We need the top cover for a farm drone's electronics bay. Heights count from the plane of the arms.

The hub's rim has corners at (168, 34), (133, 71), (115, 127.5) and (44, 168.5) mm, mirrored in both axes. It carries a foam strip 4 mm wide, which seals when squeezed down to z = 30. Six M3 threaded inserts stand on a 150 mm radius, every 60 degrees from the x axis, with their tops at z = 44.5. They sit in a moulded hub, so their distances scatter by several tenths. The electronics reach z = 49 in the middle.

It sees full sun, showers and air at 28 m/s, about 500 Pa. Mechanics take it off at every service. We need 2,000 a year.

Sun and showers point to ASA, and the faceted shape and the volume to injection moulding, fed at the middle of the crown. The wall is 2 mm. At 500 Pa the whole cover sees about 43 N, or 7 N a screw.

The skirt follows the rim and ends at z = 30. Six screw wells land on the inserts at z = 44.5, so the hard stop sets the foam's squeeze and not the mechanic's hand. The wells taper to 8 mm at the bottom, which leaves room for a 7 mm sealing washer. Their holes are 4.2 mm for M3, because two mouldings never agree exactly over 300 mm. The wells' outer walls run up into the roof all round. Its underside rises to z = 49.04 on the side toward the middle, so walls that stopped level at z = 48.7 would leave a slit of up to 0.3 mm there, which the mould cannot form.

Raised facets lift the crown to z = 58, which clears the electronics by 7 mm. Corners under the skirt and shoulder are rounded R2. A 28 mm wide tab sticks out 3 mm at the tail to lift the cover by.

CAD program (FreeCAD, mm):

```python
"""Canopy."""

import math
import FreeCAD as App
import Part
from FreeCAD import Vector

ARM_COUNT = 6
ARM_STEP = 360 / ARM_COUNT
HUB_R = 168
HUB_TOP = 28
SIDE_FLAT, CORNER_FLAT, NOTCH = 34, (-36, 46), (133, 71)
CANOPY_SCREW_R = 150
CANOPY_BOSS_Z = 44.5
GASKET_T = 3
GASKET_SQUEEZE = 1
CANOPY_WALL, SKIRT_Z = 2, HUB_TOP + GASKET_T - GASKET_SQUEEZE
CANOPY_STEPS = ((SKIRT_Z, 0), (40, 0.8), (49, 12), (52, 30))  # height, inset
WING = ((60, -112), (112, -20), (104, 30), (84, 104))  # right half of the raised facets
SPINE = ((30, -140), (66, -40), (78, 60), (76, 112), (34, 140))
WING_Z, CROWN_Z, FACET_RISE, FACET_RUN, SCREW_WELL_D, TAB_W = 54.5, 58, 9, 13, 8.8, 28
CANOPY_HOLE, CANOPY_FILLET = 4.2, 2  # the holes take up the shrinkage of two mouldings over 300 mm; corners under the canopy


def sin(angle):
    return math.sin(math.radians(angle))


def cos(angle):
    return math.cos(math.radians(angle))


def tan(angle):
    return math.tan(math.radians(angle))


def spun(point, angle):
    x, y = point
    return x * cos(angle) - y * sin(angle), x * sin(angle) + y * cos(angle)


def on_circle(radius, angles):
    return [spun((radius, 0), angle) for angle in angles]


def both_sides(right):
    """A closed outline from its right half, which runs toward +y."""
    return [*right, *[(-x, y) for x, y in reversed(right)]]


def inset(points, by):
    """A counter-clockwise outline moved inward."""
    moved = []
    for before, here, after in zip([points[-1], *points[:-1]], points, [*points[1:], points[0]]):
        a, b = ((Vector(*q, 0) - Vector(*p, 0)).normalize() for p, q in ((before, here), (here, after)))
        reach = by / (1 + a.dot(b))
        moved.append((here[0] - (a.y + b.y) * reach, here[1] + (a.x + b.x) * reach))
    return moved


def hub_outline(by=0):
    quarter = [(HUB_R, SIDE_FLAT), NOTCH, *[spun((HUB_R, t), ARM_STEP) for t in CORNER_FLAT]]
    return inset(both_sides([*[(x, -y) for x, y in reversed(quarter)], *quarter]), by)


ARM_ANGLES = [k * ARM_STEP for k in range(ARM_COUNT)]
CANOPY_SCREWS = on_circle(CANOPY_SCREW_R, ARM_ANGLES)
TAIL_Y = -spun((HUB_R, CORNER_FLAT[1]), ARM_STEP)[1]


def outline(z, points):
    return Part.makePolygon([Vector(x, y, z) for x, y in [*points, points[0]]])


def ruled(*sections):
    """A faceted body through (z, points) sections."""
    return Part.makeLoft([outline(*section) for section in sections], True, True)


def posts(z, d, height, draft, at):
    """Round bosses or holes, d across at z and narrowing away from it."""
    axis = Vector(0, 0, math.copysign(1, height))
    length = abs(height)
    if not draft:
        return [Part.makeCylinder(d / 2, length, Vector(x, y, z), axis) for x, y in at]
    return [Part.makeCone(d / 2, d / 2 - length * tan(draft), length, Vector(x, y, z), axis) for x, y in at]


def canopy_body(wall=0):
    """The outside of the canopy, or with a wall the room under it."""
    drop, side = (0.5, 0.4, 0.9, 1), (1, 1, 0.4, 0)
    body = ruled(*[(z - wall * down, hub_outline(by + wall * inward)) for (z, by), down, inward in zip(CANOPY_STEPS, drop, side)])
    if wall == CANOPY_WALL:
        edges = [e for e in body.Edges if SKIRT_Z <= e.CenterOfMass.z <= CANOPY_STEPS[2][0]]
        body = body.makeFillet(CANOPY_FILLET, edges)
    for right, top in ((WING, WING_Z), (SPINE, CROWN_Z)):
        edge = inset(both_sides(right), wall * 0.3)
        body = body.fuse(ruled((top - FACET_RISE - wall, inset(edge, 3 - FACET_RUN)), (top - wall, inset(edge, 3))))
    return body


tab = Part.makeBox(TAB_W, 8, CANOPY_WALL, Vector(-TAB_W / 2, TAIL_Y - 3, SKIRT_Z))  # to lift it by
tab = tab.makeFillet(2, [e for e in tab.Edges if e.BoundBox.ZLength > CANOPY_WALL / 2])
canopy = canopy_body().fuse(tab).removeSplitter()

# the wells' walls are left standing in the room, so that they run up into the roof and not through it
room = canopy_body(CANOPY_WALL)
for well in posts(CANOPY_STEPS[2][0] + 0.5, SCREW_WELL_D + 3.4, CANOPY_BOSS_Z - CANOPY_STEPS[2][0] - 0.5, 2, CANOPY_SCREWS):
    room = room.cut(well)
canopy = canopy.cut(room)

for hole in posts(CROWN_Z, SCREW_WELL_D, CANOPY_BOSS_Z + CANOPY_WALL - CROWN_Z, 2, CANOPY_SCREWS):
    canopy = canopy.cut(hole)
for hole in posts(CANOPY_BOSS_Z, CANOPY_HOLE, CANOPY_WALL, 0, CANOPY_SCREWS):
    canopy = canopy.cut(hole)

result = canopy
Part.show(result)
```
